Make the lower half of a toy aircraft's removable battery, with what holds it in place. A lid 0.9 mm thick closes it for good.

Heights are from the bay's floor, y from the face of its connector toward the open end. The bay is 27.9 mm wide at the floor. Its front corners slant from 15.9 mm wide at y = 0 to full width at 5.9. The floor ends at y = 64.2; its 5.6 mm wide window runs from 52.3 to 61.7. The frame above is at 10.3 mm.

Inside go a pouch cell, 25 × 40 × 7.5 mm, that may swell by 0.6 mm, and a socket, 6.4 × 5 × 4.5 mm, with a flange 8.4 mm wide that lies 1.2 to 2.6 mm behind its face. The front 3.5 mm of the cell's length is a protection board, only 20 mm wide and 4.5 mm high. Contacts sit 3.3 mm above the bay's floor. The lid has a tab that fills the gap above the socket, a tail that covers the latch and its sides, with a rib 1.9 mm above the latch at y = 65.3 that stops its rise, and two tongues at the side walls that reach 1.4 mm down between y = 7.5 and 8.6.

A child pulls the battery out with two fingers, often, and may drop it. Moulds open straight. Yearly: 200,000.

ABS suits a latch that flexes often and a lid that is welded on. Walls and floor are 1 mm, which leaves at least 25.3 mm of width for the pouch and 8.15 mm of height, so it can swell by 0.6 mm. Two stops keep the pouch off the front, and ribs behind the socket's flange take the push of plugging in.

The latch is a tongue of the floor, 10.5 mm wide and 1.4 mm thick, with a barb that drops into the window. It must rise 1.05 mm to pass. With 12.6 mm from root to barb, the strain is 3 × 1.4 × 1.05 / (2 × 12.6²) = 1.4 %, which ABS stands for short bends. A thumb that presses harder brings the tongue against the lid's rib, 16.5 mm from the root, at 3 × 1.4 × 1.9 / (2 × 16.5²) = 1.5 %. A rib stiffens the root. A thumb pad hangs behind the barb, and a cheek on each side guards the tongue and gives the fingers a grip.

A pointed ridge, 0.5 mm wide and 0.3 mm high, runs along the rim and melts into the lid in ultrasonic welding.

CAD program (CadQuery, mm):

```python
"""Battery tray. The bay's floor lies at z = 12.2 here, and the face of its connector at y = -18.55."""

import math
import cadquery as cq

WALL = 0.9
DRAFT = 1
LEAN = math.tan(math.radians(DRAFT))
CELL_W = 25
CELL_Y = -12
CELL_SEAL = 3.5
CELL_STOP_Y = CELL_Y + CELL_SEAL - 0.3
PACK_HALF, PACK_NOSE_HALF, PACK_NOSE, PACK_SHOULDER, PACK_END = 13.8, 7.9, -18.5, -12.6, 30.3
PACK_Z, PACK_TOP, CASE_WALL, TONGUE_T = 12.25, 22.3, 1, 1.1  # the cell may swell by 0.6
PACK_FLOOR, LID_Z = PACK_Z + CASE_WALL, PACK_TOP - WALL
RIDGE_W, RIDGE_H = 0.5, 0.3  # the energy director of the ultrasonic weld
ENTRY_L, ENTRY_H = 1.2, 0.7  # lead-ins of module and bay
LATCH_W = 10.5
LATCH_T = 1.4
LATCH_END = 48.5
BARB_Y = 42.9
BARB_L = 2.8
BARB_H = 1.1
BARB_W = 5
PAD_Y = 46.8
PAD_H = 3
CHEEK_X = 7.1
CHEEK_T = 1.25
JACK_W = 6.4
JACK_H = 4.5


def peg(d, z0, z1, x=0, y=0):
    """A round feature, d across at z0, that narrows by the draft toward z1."""
    tip = d / 2 - abs(z1 - z0) * LEAN
    return (
        cq.Workplane("YZ", origin=(x, y, 0))
        .polyline([(0, z0), (d / 2, z0), (tip, z1), (0, z1)])
        .close()
        .revolve(360, (0, 0, 0), (0, 1, 0))
    )


def rib(x0, x1, width, z0, z1):
    """A straight rib along x that narrows by the draft from z0 to z1."""
    inset = abs(z1 - z0) * LEAN
    return (
        cq.Workplane("XY", origin=((x0 + x1) / 2, 0, z0))
        .rect(x1 - x0, width)
        .workplane(offset=z1 - z0)
        .rect(x1 - x0 - 2 * inset, width - 2 * inset)
        .loft(ruled=True)
    )


def wedge(half, y, z, run, rise):
    """What a lead-in takes off an edge that lies along x at y, z: run along y, and rise along z."""
    corners = [(y - run, z - 2 * rise), (y - run, z + 2 * rise), (y + 2 * run, z - rise), (y + 2 * run, z - 2 * rise)]
    return cq.Workplane("YZ").polyline(corners).close().extrude(half, both=True)


def pack_outline(grow, corner, z):
    """The battery's outline at z, grown on all sides, with rounded corners."""
    slant = grow * math.tan(math.radians(22.5))
    half = [
        (PACK_NOSE_HALF + slant, PACK_NOSE - grow),
        (PACK_HALF + grow, PACK_SHOULDER - slant),
        (PACK_HALF + grow, PACK_END + grow),
    ]
    points = half + [(-x, y) for x, y in reversed(half)]
    sketch = cq.Sketch().polygon(points + points[:1]).vertices().fillet(corner)
    return sketch.moved(cq.Location((0, 0, z)))


def pack_prism(grow0, grow1, z0, z1, corner):
    """A prism on the battery's outline, grown by grow0 at z0 and by grow1 at z1; corner is its radius at z0."""
    return (
        cq.Workplane("XY")
        .placeSketch(pack_outline(grow0, corner, z0), pack_outline(grow1, corner + grow1 - grow0, z1))
        .loft(ruled=True)
    )


def weld_ridge():
    """The energy director on the middle of the tray's rim and cheeks. It is drawn as moulded, and melts into the lid as that is welded on."""
    base, tip, top = RIDGE_W / 2, 0.03, LID_Z + RIDGE_H
    middle = -CASE_WALL / 2
    outer = pack_prism(middle + base, middle + tip, LID_Z, top, 1.3 + middle + base)
    inner = pack_prism(middle - base, middle - tip, LID_Z, top, 1.3 + middle - base)
    gap = cq.Workplane("XY", origin=(0, PACK_NOSE, LID_Z)).box(JACK_W + 1, 4, 2)
    cheek_ridge = (
        cq.Workplane("XZ", origin=(CHEEK_X, PACK_END + 0.5, 0))
        .polyline([(base, LID_Z), (tip, top), (-tip, top), (-base, LID_Z)])
        .close()
        .extrude(-(LATCH_END - PACK_END - 1))
    )
    return outer.cut(inner).cut(gap).union(cheek_ridge.mirror("YZ", union=True))


tray = pack_prism(0, -(LID_Z - PACK_Z) * LEAN, LID_Z, PACK_Z, 1.3)
tray = tray.cut(wedge(PACK_HALF, PACK_NOSE + 0.15, PACK_Z, ENTRY_L, ENTRY_H))
tray = tray.cut(pack_prism(-CASE_WALL, -CASE_WALL - (LID_Z - PACK_FLOOR) * LEAN, LID_Z, PACK_FLOOR, 0.4))

# Notch for the socket, and two ribs behind its flange
socket_notch = rib(-JACK_W / 2 - 0.2, JACK_W / 2 + 0.2, 3, LID_Z, PACK_FLOOR).translate((0, PACK_NOSE + 0.5, 0))
jack_rib = rib(JACK_W / 2 + 0.1, JACK_W / 2 + 2, 1.1, PACK_FLOOR, PACK_FLOOR + JACK_H).translate((0, PACK_NOSE + 3.3, 0))
tray = tray.cut(socket_notch).union(jack_rib.mirror("YZ", union=True))

# Two stops keep the pouch behind the lid's tongues
stop = rib(CELL_W / 2 - 2.1, PACK_HALF - 0.4, TONGUE_T + 0.1, PACK_FLOOR - 0.3, LID_Z - 0.3).translate(
    (0, CELL_STOP_Y - TONGUE_T / 2, 0)
)
tray = tray.union(stop.mirror("YZ", union=True))

# Latch: a springy tongue with a barb and a thumb pad, on a stiffened root
root = rib(-LATCH_W / 2, LATCH_W / 2, WALL, PACK_FLOOR, LID_Z).translate((0, PACK_END - 0.25, 0))
tongue = (
    cq.Workplane("XY", origin=(0, PACK_END - 0.5, PACK_Z))
    .box(LATCH_W, LATCH_END - PACK_END + 0.5, LATCH_T, centered=(True, False, False))
    .edges("|Z and >Y")
    .fillet(1.5)
)
barb = (
    cq.Workplane("YZ")
    .polyline([(BARB_Y - BARB_L, PACK_Z), (BARB_Y - 0.5, PACK_Z - BARB_H), (BARB_Y, PACK_Z - BARB_H), (BARB_Y, PACK_Z)])
    .close()
    .extrude(BARB_W / 2, both=True)
)
pad = (
    cq.Workplane("YZ")
    .polyline([(PAD_Y - 0.7, PACK_Z), (PAD_Y - 0.6, PACK_Z - PAD_H), (PAD_Y + 0.6, PACK_Z - PAD_H), (PAD_Y + 0.9, PACK_Z)])
    .close()
    .extrude(BARB_W / 2, both=True)
)
tray = tray.union(root).union(tongue).union(barb).union(pad)

# Two cheeks guard the tongue, and are the grip by which the module is drawn out
cheek = (
    rib(PACK_END - WALL / 2, LATCH_END, CHEEK_T, LID_Z, PACK_Z)
    .rotate((0, 0, 0), (0, 0, 1), 90)
    .translate((CHEEK_X, 0, 0))
    .union(peg(2, LID_Z, PACK_Z, CHEEK_X + 0.5, LATCH_END - 1.1))
)
tray = tray.union(cheek.mirror("YZ", union=True))

result = tray.union(weld_ridge())
```
